Three cables run along a channel in a camera gimbal's yoke and on through its turning shafts. Beside each of two shafts something must hold them, so that the shaft's motion doesn't drag them along the channel.

Measured from the channel's mid-height:
- The channel is 6.8 mm wide, closed above at +10.4 mm and open below. A cover strip later closes it at -10.8 mm.
- Cables lie one above another in the middle: 2.5 mm diameter at 0, and 1.4 mm at +3 and -3 mm.
- The cables are already in place, with their plugs on, when this part is fitted from below.
- It must come out again for repairs and leave the insulation unharmed.
- The shafts turn through 80 and 120 degrees, in frost as well as summer heat.
- 200 a year.

Rubber grips both the cables and the channel, so the clamp needs no screw and can be pulled out again. The shape is flat, so it is laser-cut from 3 mm sheet.

It is 7.4 mm wide for a 6.8 mm channel. That squeeze of 0.3 mm a side holds it by friction. At 16 mm high it fits between the channel's roof and the cover strip.

The cables can't be threaded through holes, as their plugs are on. A 1.4 mm slot therefore opens at the upper edge and ends round the lowest cable. Pushed up from below, the clamp takes the cables in one after another. A 2.5 mm hole in the middle of the slot holds the thick cable, which spreads the rubber on its way in. The thin ones sit in the slot itself, 3 mm above and below. Rounded corners of 1 mm help the clamp into the channel.

The part in CadQuery (millimetres):

```python
"""Cable clamp. Pushed up the yoke's channel over the cables; it is a little wider than the channel."""

import cadquery as cq

YOKE_T = 10
YOKE_WALL = 1.6
TRUNK_D, PAIR_D, PAIR_Z, CLAMP_T = 2.5, 1.4, 3, 3  # the cables in the yoke, and the rubber clamps that hold them

clamp = (
    cq.Workplane("XY")
    .box(YOKE_T - 2 * YOKE_WALL + 0.6, 16, CLAMP_T, centered=(True, True, False))
    .edges("|Z")
    .fillet(1)
    .faces(">Z")
    .workplane(origin=(0, 0, 0))
    .hole(TRUNK_D)
    .center(0, (9 - PAIR_Z) / 2)
    .slot2D(9 + PAIR_Z + PAIR_D, PAIR_D, 90)
    .cutThruAll()
)

result = clamp
```
